Job: press a flat mica heating element against the aluminium plate below it, so that no part of the element lifts and burns out.

Dimensions from the element's centre, x front to back, y across, in mm.
- Element: 96 (x) × 124 (y) × 3.
- Four M6 studs at (±21, ±28), with nuts on top. Each passes on up to 425 N of pressing force.
- Two lead tails, 6 in diameter, rise at (40, ±8).
- A cut-out sits on the aluminium in the centre. Its flange is 32 long in y; its live tabs reach x ±15, nearly 10 above the aluminium.
- A temperature probe, 8 wide, lies on the aluminium from (−36, −4) to (−36, 14).
- This part takes the head's earth wire, on an M4 screw at (5, 50).
- It may approach 300 °C. 400 a year.

Only four nuts press on the element, and its ends lie 34 mm beyond them. A thin sheet would bow up there, so I use a flat plate of S235, 5 mm thick. It covers the whole element, 96 × 124 mm, and is laser cut and zinc plated.

Cut-out and probe must touch the aluminium, so the plate has two windows. The round one is 38 mm across: 3 mm past each end of the cut-out's flange and over 3.5 mm beyond its live tabs. The probe gets a slot of 26 × 11 mm.

The stud holes are 6.6 mm. The lead tails pass through 9 mm holes, with 1.5 mm of room all round. At (5, 50) the plate is tapped M4 through its full thickness, so the earth screw needs no nut underneath, where the element lies.

The part in FreeCAD (millimetres):

```python
"""Clamp plate."""

import FreeCAD as App
import Part
from FreeCAD import Vector

CLEAR = {3: 3.4, 4: 4.5, 6: 6.6}
PLATE = 5
TAG_L = 14
ELEMENT_SIZE = (96, 124)
STUDS = [(x, y) for x in (-21, 21) for y in (-28, 28)]
SENSOR_AT = (-36, 0)
HEAD_EARTH = (5, 50)
CUTOUT_WINDOW = 38
SENSOR_WINDOW = (26, 11)
ELEMENT_TAILS = [(40, y) for y in (-8, 8)]


def slab(size, corner, thickness, holes=()):
    """A rounded rectangle of sheet, with holes as (places, diameter)."""
    width, height = size
    sheet = Part.makeBox(width, height, thickness, Vector(-width / 2, -height / 2, 0))
    uprights = [e for e in sheet.Edges if abs(e.tangentAt(e.FirstParameter).z) > 0.9]
    sheet = sheet.makeFillet(corner, uprights)
    for places, d in holes:
        for x, y in places:
            sheet = sheet.cut(Part.makeCylinder(d / 2, thickness, Vector(x, y, 0)))
    return sheet


def upright_slot(x, y, length, width, thickness):
    """A slot along Y, centred on (x, y), with its length over the round ends."""
    r = width / 2
    top = y + length / 2 - r
    bottom = y - length / 2 + r
    outline = Part.Wire([
        Part.LineSegment(Vector(x + r, bottom, 0), Vector(x + r, top, 0)).toShape(),
        Part.Arc(
            Vector(x + r, top, 0), Vector(x, top + r, 0), Vector(x - r, top, 0)
        ).toShape(),
        Part.LineSegment(Vector(x - r, top, 0), Vector(x - r, bottom, 0)).toShape(),
        Part.Arc(
            Vector(x - r, bottom, 0), Vector(x, bottom - r, 0), Vector(x + r, bottom, 0)
        ).toShape(),
    ])
    return Part.Face(outline).extrude(Vector(0, 0, thickness))


thickness = PLATE
holes = [(STUDS, CLEAR[6]), (ELEMENT_TAILS, 9), ([HEAD_EARTH], 4)]

sheet = slab(ELEMENT_SIZE, 4, thickness, [*holes, ([(0, 0)], CUTOUT_WINDOW)])
sensor_window = upright_slot(
    SENSOR_AT[0], SENSOR_AT[1] + TAG_L / 2, *SENSOR_WINDOW, thickness
)

result = sheet.cut(sensor_window)
Part.show(result)
```
